A mains cord must not be tugged out of a rack power supply. A sliding clamp will grip the cord behind its plug; your part ties that clamp to the supply's steel face.

Zero is the middle of a hole in the face, 6.2 mm wide and 2.8 mm high, in 0.76 mm sheet. The inlet's bezel begins 2.2 mm above zero. Fitting is from the front, by hand.

The clamp has a tunnel 7.2 mm wide and 1.9 mm high. From below, a pawl 3.6 mm wide reaches 0.6 mm into your part. The clamp must click freely toward the face and lock against moving away, with its pawl anywhere from 20 to 70 mm out. The cord runs higher than the clamp sits at rest, so the part has to flex upward by about 7 mm. The tug is 30 N. Flame-retardant material, indoor use, 100,000 a year.

Flexing, snapping in and ratcheting all suit nylon, here flame-retardant PA6, moulded in a plain two-part mould.

The strap is 7 mm wide, 1.6 mm thick and 80 mm long, with a round end that leads into the clamp's tunnel. Its underside has 36 notches at 1.5 mm pitch, starting 20 mm out. They are 0.7 mm deep, which covers the pawl's reach, and 4.2 mm wide, so full-thickness edges remain on both sides. Each notch is steep on its outer side and sloped toward the face, so the pawl locks one way only.

The anchor is an arrowhead whose two wings fold in through the hole and spring out behind the sheet. A step on each wing stays inside the hole, so a pull cannot splay the wings. The shank between them is 1.8 x 2.6 mm, and 30 N gives it 6 MPa. In front, a head 13 mm wide and 3.8 mm high bears on the face and stays 0.3 mm below the bezel.

The part in FreeCAD (millimetres):

```python
"""Retainer strap. Its origin is the middle of the anchor, on the face."""

import FreeCAD as App
import Part
from FreeCAD import Vector

T = 0.76                          # thickness of the face's sheet
STRAP_W = 7
STRAP_T = 1.6
STRAP_L = 80
TOOTH, TOOTH_DEPTH, TEETH, FIRST_TOOTH = 1.5, 0.7, 36, -20
ANCHOR, ANCHOR_L, HEAD = (6, 2.6), 7.4, (13, 3.5)
PAWL_W = 3.6

# the strap has a round tail, and starts inside the head
r, z = STRAP_W / 2, -STRAP_T / 2
tail = Part.Arc(
    Vector(-r, r - STRAP_L, z), Vector(0, -STRAP_L, z), Vector(r, r - STRAP_L, z)
).toShape()
sides = Part.makePolygon([
    Vector(r, r - STRAP_L, z),
    Vector(r, -HEAD[1] / 2, z),
    Vector(-r, -HEAD[1] / 2, z),
    Vector(-r, r - STRAP_L, z),
])
strap = Part.Face(Part.Wire([tail] + sides.Edges)).extrude(Vector(0, 0, STRAP_T))

head = Part.makeBox(HEAD[0], HEAD[1], 2 * 1.9, Vector(-HEAD[0] / 2, -HEAD[1], -1.9))
head = head.makeFillet(0.8, [e for e in head.Edges if e.BoundBox.ZLength > 1])

# an arrowhead, whose wings spring out behind the face
x, y = ANCHOR[0] / 2, T + 0.2
half = [
    (1, 0),
    (0.9, ANCHOR_L - 1.5),
    (1.15, ANCHOR_L - 1.5),
    (x - 0.75, y - 0.5),
    (x, y - 0.5),
    (x, y),
    (x + 0.75, y),
    (x + 0.75, y + 0.4),
    (1.5, ANCHOR_L),
]
outline = half + [(-u, v) for u, v in half[::-1]] + half[:1]
anchor = Part.Face(
    Part.makePolygon([Vector(u, v, -ANCHOR[1] / 2) for u, v in outline])
).extrude(Vector(0, 0, ANCHOR[1]))

teeth = []
tooth_w = PAWL_W + 2 * 0.3
for k in range(TEETH):
    u, v = FIRST_TOOTH - k * TOOTH, -STRAP_T / 2
    tooth = Part.makePolygon([
        Vector(-tooth_w / 2, u, v),
        Vector(-tooth_w / 2, u, v + TOOTH_DEPTH),
        Vector(-tooth_w / 2, u + 0.3, v + TOOTH_DEPTH),
        Vector(-tooth_w / 2, u + TOOTH - 0.3, v),
        Vector(-tooth_w / 2, u, v),
    ])
    teeth.append(Part.Face(tooth).extrude(Vector(tooth_w, 0, 0)))

result = strap.multiFuse([head, anchor]).cut(teeth).removeSplitter()
Part.show(result)
```
